Spilled liquid must not pass between a heated metal block and the plastic floor round it, and this seal closes that gap. The block's upright wall measures 108 x 72 mm with 6 mm corners and rises from a ledge 3 mm wide; measured from that ledge, the floor's opening starts at 0.3 mm height with a gap of 3.2 mm to the wall and narrows evenly to 2.3 mm at the floor's upper face, 2.3 mm up. The block enters from below with the seal already on its ledge; the joint sees -10 to 100 °C, water and 70% ethanol, should leave no deep groove to clean, and 3,000 are needed a year.

A flat ring cut from silicone sheet suits the temperature and needs only a steel-rule die. Its inside follows the block, 108 x 72 mm with 6 mm corners, and its 3 mm width covers the ledge.

The narrowing opening squeezes it sideways as the block rises. At the ring's upper edge the gap is 2.4 mm, so the rubber gives by a fifth there, which soft silicone takes easily.

Thickness follows from volume, since rubber doesn't compress. The space has a section of about 6.4 mm²; 3 x 2 mm fills 6.0 mm² and ends about 0.2 mm below the floor. At 2.3 mm thick it would need 6.9 mm² and bulge out.

The part in OpenSCAD (millimetres):

```openscad
// Gasket. Drawn free. The shell's floor squeezes it by a fifth against the core, and it fills the gap to about 0.2 mm below the floor's upper face.

$fn = 96;

top_x = 54;
top_y = 36;
top_r = 6;
gasket_w = 3;
gasket_t = 2;
flange_x = top_x + gasket_w;
flange_y = top_y + gasket_w;
flange_r = top_r + gasket_w;

module rounded_rectangle(x, y, r) {
    offset(r = r)
        square([x - 2 * r, y - 2 * r], center = true);
}

linear_extrude(height = gasket_t)
    difference() {
        rounded_rectangle(2 * flange_x, 2 * flange_y, flange_r);
        rounded_rectangle(2 * top_x, 2 * top_y, top_r);
    }
```
